A welding torch is live, and the robot that carries it must not be. Design the piece between them, 400 a year.

Zero is the robot flange's face; angles start at one of its threads, seen in the piece's own frame. The robot side is 85 mm across, with a 42 mm centring recess 4 mm deep, six M5 threads on a 72 mm circle from 0°, and a 4 mm dowel standing 4 mm out at 165°. The torch is 88 mm across, with a 42 mm spigot 3 mm long, six M5 screw holes on the same circle from 30°, and a dowel slot at 15°. Its screws reach 12 mm past its seat. A 20 mm cable passes the middle and needs a 32 mm way.

Peak bending is 100 N m, peak twist 34 N m. It must pass between walls 102 mm apart. Spatter and metal dust settle on it.

No screw may touch both sides, so each side gets its own ring, 30° apart. The robot's screws sit on washers in pockets 12 mm deep, with 8 mm of laminate under them; their heads end 6 mm below the torch. The torch's screws enter blind threads, and about 4 mm of laminate remains behind the holes.

That makes it 20 mm thick. Phenolic laminate insulates, stands heat and takes threads. Bending pulls a torch screw with 100 / (3 × 0.036) = 930 N, about 5 MPa over the 12 mm of thread that it engages.

It is turned from a disc sawn out of 25 mm sheet, then drilled from both sides. The sheet's layers lie across the screws; in rod they run lengthwise, and threads and a pressed dowel along them can split it. The rim stands out to 98 mm, so dust must bridge about 29 mm of surface instead of 20. A 42 mm spigot and recess centre the two joints. The robot's dowel enters a radial slot, so it only sets the angle; the torch's dowel is pressed in here.

CAD program (CadQuery, mm):

```python
"""Insulating flange."""

import math
import cadquery as cq

LEAD = 0.5  # lead-in of seats, spigots and shaft ends
PLAY = 0.04  # off the diameter of a spigot
GRIP = 0.02  # on the diameter of a pressed seat
SLOT_PLAY = 1  # a dowel's slot is so much longer than wide
THREAD_D, THREAD_PITCH, TAP_DRILL = 5, 0.8, 4.2
THREAD_DEPTH = 13.5
CLEAR = 5.5


def polar(r, angle):
    return r * math.cos(math.radians(angle)), r * math.sin(math.radians(angle))


def ring(circle, count, start=0):
    return [polar(circle / 2, start + 360 * k / count) for k in range(count)]


def turned(profile):
    """A profile of (radius, height), revolved about z."""
    return cq.Workplane("XZ").polyline(profile).close().revolve(360, (0, 0, 0), (0, 1, 0))


SMALL_DOWEL_D, SMALL_DOWEL_LENGTH, SMALL_DOWEL_SUNK = 4, 10, 6
SMALL_WASHER = (5.3, 10, 1)
J6_TUBE_BORE = 32
FLANGE_CIRCLE = 72
FLANGE_PILOT_D = 42
FLANGE_PILOT = 3
FLANGE_DOWEL_ANGLE = 195  # in the robot flange's frame, which faces the other way; it is 165 in this piece's
FLANGE_SPOTS = ring(FLANGE_CIRCLE, 6)
INSULATOR_END, INSULATOR_SEAT = 20, 8
MOUNT_DOWEL_ANGLE = 15
MOUNT_SPOTS = ring(FLANGE_CIRCLE, 6, 30)  # a straight driver passes the neck on either side
MOUNT_DOWEL = polar(FLANGE_CIRCLE / 2, MOUNT_DOWEL_ANGLE)

BORE_R, PILOT_R = J6_TUBE_BORE / 2, FLANGE_PILOT_D / 2
TORCH_PILOT_R, INSULATOR_RECESS = (FLANGE_PILOT_D - PLAY) / 2, INSULATOR_END - FLANGE_PILOT - 1

body = turned([
    (BORE_R, -FLANGE_PILOT + LEAD),
    (BORE_R + LEAD, -FLANGE_PILOT),
    (TORCH_PILOT_R - LEAD, -FLANGE_PILOT),
    (TORCH_PILOT_R, -FLANGE_PILOT + LEAD),
    (TORCH_PILOT_R, 0),
    (46, 0),
    (46, 4),
    (49, 6),
    (49, INSULATOR_END - 1),
    (48, INSULATOR_END),
    (PILOT_R + LEAD, INSULATOR_END),
    (PILOT_R, INSULATOR_END - LEAD),
    (PILOT_R, INSULATOR_RECESS),
    (BORE_R, INSULATOR_RECESS),
])

# screw pockets and screw holes
body = (
    body.faces(">Z").workplane(origin=(0, 0, INSULATOR_END))
    .pushPoints(FLANGE_SPOTS)
    .cboreHole(CLEAR, SMALL_WASHER[1] + 1, INSULATOR_END - INSULATOR_SEAT)
)

# torch threads
r, core, floor = THREAD_D / 2, TAP_DRILL / 2, THREAD_DEPTH + 2 * THREAD_PITCH
thread = turned([(0, 0), (r, 0), (r, -THREAD_DEPTH), (core, -THREAD_DEPTH), (core, -floor), (0, -floor - 0.36 * core)])
for u, v in MOUNT_SPOTS:
    body = body.cut(thread.translate((u, v, INSULATOR_END)))

# torch dowel hole
r = (SMALL_DOWEL_D - GRIP) / 2
core = r - 0.1
reamed = turned([
    (0, 0),
    (r, 0),
    (r, -SMALL_DOWEL_SUNK),
    (core, -SMALL_DOWEL_SUNK),
    (core, -SMALL_DOWEL_SUNK - 1),
    (0, -SMALL_DOWEL_SUNK - 1 - 0.36 * r),
])
body = body.cut(reamed.translate((*MOUNT_DOWEL, INSULATOR_END)))

# dowel slot, for a dowel that only clocks: it fits across, and is free along the radius
slot_d = SMALL_DOWEL_D + PLAY / 2
slot = (
    cq.Workplane("XY")
    .pushPoints([polar(FLANGE_CIRCLE / 2, -FLANGE_DOWEL_ANGLE)])
    .slot2D(slot_d + SLOT_PLAY, slot_d, -FLANGE_DOWEL_ANGLE)
    .extrude(SMALL_DOWEL_LENGTH / 2)
)

result = body.cut(slot)
```
